A robot's ball hopper hangs between two arms on a 4.7 mm shaft. A spacer on each side keeps it central and lets it turn.

- Datum: the outer face of the hopper's bracket. The flange of the arm's bushing, 10 mm across, lies 4.2 mm outside it, and the arm itself 5.2 mm.
- Four screw heads stand 3.5 mm out of the bracket. They are 5.7 mm across, on a 16 mm circle round the shaft.
- The hopper swings through about 215° against the arm, and weighs about 1 kg. There is no regular oiling.
- Two more spacers hold a light flag post off a frame face, each on a 3.5 mm screw.
- That makes four a year.

The spacer rubs between a bracket and a bronze flange without oil, so it is acetal. As a plain ring it is turned from bar.

It is 3.8 mm long, which leaves 0.4 mm of side play in each 4.2 mm gap. With that play taken up, the arm is still 4.8 mm from the bracket, and the 3.5 mm screw heads pass it with 1.3 mm to spare.

The heads also limit the outside: their inner edges lie at a radius of 5.15 mm. At 9.5 mm in diameter the spacer stays 0.4 mm inside them. The 4.9 mm bore runs freely on the 4.7 mm shaft, and the flag post's screws pass through it too.

The part in FreeCAD (millimetres):

```python
"""Axle spacer."""

import FreeCAD as App
import Part
from FreeCAD import Vector

SPACER_D = 9.5
SPACER_L = 3.8
CHAMFER = 0.3

outside = SPACER_D
bore = 4.9
length = SPACER_L
edge = CHAMFER

# Half section of the turned piece, chamfered at both ends, inside and outside
points = [
    Vector(outside / 2 - edge, 0, 0),
    Vector(outside / 2, 0, edge),
    Vector(outside / 2, 0, length - edge),
    Vector(outside / 2 - edge, 0, length),
    Vector(bore / 2 + edge, 0, length),
    Vector(bore / 2, 0, length - edge),
    Vector(bore / 2, 0, edge),
    Vector(bore / 2 + edge, 0, 0),
]
section = Part.Face(Part.makePolygon(points + points[:1]))

result = section.revolve(Vector(0, 0, 0), Vector(0, 0, 1), 360)
Part.show(result)
```
